- Takes the last axis's drive across a robot's wrist joint, from a belt pulley to a mitre gear.
- All distances run along the shaft from the wrist centre.
- Mitre gear: 8 mm bore from 12 to 26, held by a set screw centred at 22. Another gear meshes with it nearer the centre.
- Two ball bearings 12 x 28 x 8, at 28 to 36 and 67.9 to 75.9, with their outer rings held in a sleeve.
- Pulley: 8 mm bore, 16.5 long, 15 mm hub, keyway for a 3 mm key; its inner face is at 76. An end screw clamps it.
- Peak torque 0.5 N m, reversing, at up to 5,400 rpm.
- Greased at the gear end. One per robot, 300 a year.

Torque is small: 16 × 500 / (π × 8³) = 5 MPa in the 8 mm ends. What wears such a shaft is the reversing at the key and the set screw, so I take 42CrMo4 rather than soft steel. It is turned in one piece, 80 mm long.

A 15 mm collar from 26 to 28 separates the gear from the inner bearing and sets the position of both. The bearings sit on a plain 12 mm length. The outer end steps down to 8 mm at 76, and the pulley is clamped against that shoulder. The bearing ends at 75.9, so 0.1 mm stays free and the clamping force never goes through the balls.

The gear end has a 6 mm long flat for the set screw, which stops the gear slipping round. The pulley end has a seat for a 3 x 8 mm key and an M3 thread for its screw.

The model, in OpenSCAD:

```openscad
// Cross shaft.

$fn = 96;

PITCH = 0.5;  // M3
DRILL_POINT = 140;
FIT = 0.02;

MOTOR_SHAFT = [8, 4];  // diameter, shoulder
KEY = [3, 1.2];  // width, height over the shaft

CHEEK_OUT = 72;
PULLEY_Y = CHEEK_OUT + MOTOR_SHAFT[1];
MITRE_BACK = 26;
MITRE_SCREW_Z = 22;
SHAFT_FLAT = 3.5;

START = 12;
END = PULLEY_Y + 16;
MITRE_D = 8 - FIT;
COLLAR = [15, 28];  // diameter, the z at which it ends
BODY_D = 12;
PULLEY_D = 8;
EDGE = 0.3;  // chamfer of every outer corner

TAP_D = 3;
TAP_DEPTH = 8;
CROSS_SHAFT_KEY = [PULLEY_Y + 0.5, PULLEY_Y + 8.5];
eps = 0.5;


module cross_shaft() {
    rotate_extrude()
        polygon([
            [0, START],
            [MITRE_D / 2 - EDGE, START],
            [MITRE_D / 2, START + EDGE],
            [MITRE_D / 2, MITRE_BACK],
            [COLLAR[0] / 2 - EDGE, MITRE_BACK],
            [COLLAR[0] / 2, MITRE_BACK + EDGE],
            [COLLAR[0] / 2, COLLAR[1] - EDGE],
            [COLLAR[0] / 2 - EDGE, COLLAR[1]],
            [BODY_D / 2, COLLAR[1]],
            [BODY_D / 2, PULLEY_Y - EDGE],
            [BODY_D / 2 - EDGE, PULLEY_Y],
            [PULLEY_D / 2, PULLEY_Y],
            [PULLEY_D / 2, END - EDGE],
            [PULLEY_D / 2 - EDGE, END],
            [0, END]
        ]);
}

// A tapped hole down from z = 0, with the drill's point.
module tapped(d, depth, pitch) {
    core = d - pitch;
    drilled = depth + 3 * pitch;
    point = core / 2 / tan(DRILL_POINT / 2);
    rotate_extrude()
        polygon([
            [0, eps],
            [d / 2, eps],
            [d / 2, -depth],
            [core / 2, -depth],
            [core / 2, -drilled],
            [0, -drilled - point]
        ]);
}

// A DIN 6885 key with round ends, standing out toward +x.
module key_body(shaft, key, start, end) {
    hull()
        for (z = [start + key[0] / 2, end - key[0] / 2])
            translate([shaft / 2 - key[0] + key[1], 0, z])
                rotate([0, 90, 0])
                    cylinder(d = key[0], h = key[0]);
}

module shaft_flat(start, end) {
    translate([SHAFT_FLAT, -5, start])
        cube([2, 10, end - start]);
}


difference() {
    cross_shaft();
    key_body(MOTOR_SHAFT[0], KEY, CROSS_SHAFT_KEY[0], CROSS_SHAFT_KEY[1]);
    shaft_flat(MITRE_SCREW_Z - 3, MITRE_SCREW_Z + 3);
    translate([0, 0, END])
        tapped(TAP_D, TAP_DEPTH, PITCH);
}
```
